The slide of a hand lift, an aluminium bar 609.6 mm long, 76.2 mm wide and 19 mm thick, needs a running edge on each long side, 120 a year. From the corner between the bar's edge and rear face: five 10-24 threads enter the rear face 9.5 mm inboard, one at mid-length and the others at steps of 139.7 mm. Vee wheels with a 90 degree groove run along the edge; the groove's bottom is 6.35 mm outboard, and its middle plane lies 1.6 mm behind the rear face. A wheel presses across the bar's face with about 0.25 kN, and 0.6 kN if the lift is wound against its stop, in grinding dust and spatter.

Hard wheels on a narrow line, with grit between, call for a hard edge that aluminium cannot give. The track is C45 steel, milled, then induction hardened along the vee, ground on its flanks and oiled.

The vee is 9.5 mm thick with flanks at 45 degrees. Its tip is cut to a flat 0.8 mm wide and stops 0.4 mm short of the groove's bottom, so the wheel bears on the flanks.

Behind the vee a strap 6.35 mm thick and 16.3 mm wide lies on the bar's rear face. The step between them, 3.2 mm high, stands against the bar's edge, takes the wheels' side pressure and keeps the track straight, so the screws only clamp. The five 5.3 mm holes are in the strap, away from the hardened edge.

CAD program (CadQuery, mm):

```python
"""Track."""

import cadquery as cq

IN = 25.4
UNC_10_FREE = 5.3
GUIDE_VEE = 0.75 * IN
GUIDE_X = 2.5 * IN
SLIDE_L = 24 * IN
SLIDE_W = 3 * IN
TRACK_W, TRACK_T, TRACK_STEP, TRACK_LAND = 7 / 8 * IN, 3 / 8 * IN, IN / 8, 0.4
TRACK_VEE, TRACK_HOLE, TRACK_PITCH = GUIDE_X - GUIDE_VEE - SLIDE_W / 2, 3 / 8 * IN, 5.5 * IN

TRACK_STATIONS = [k * TRACK_PITCH for k in range(-2, 3)]
TRACK_TIP, TRACK_MID = TRACK_VEE - TRACK_LAND, TRACK_STEP - TRACK_T / 2

step = cq.Workplane("XY", origin=(0, -TRACK_W, 0)).box(
    SLIDE_L, TRACK_W, TRACK_STEP, centered=(True, False, False)
)

track = (
    cq.Workplane("XY", origin=(0, TRACK_TIP - TRACK_W, TRACK_MID))
    .box(SLIDE_L, TRACK_W, TRACK_T, centered=(True, False, True))
    .faces(">Y")
    .edges("|X")
    .chamfer(TRACK_T / 2 - TRACK_LAND)
    .cut(step)
    .copyWorkplane(cq.Workplane("XY"))
    .pushPoints([(x, -TRACK_HOLE) for x in TRACK_STATIONS])
    .hole(UNC_10_FREE)
)

result = track
```
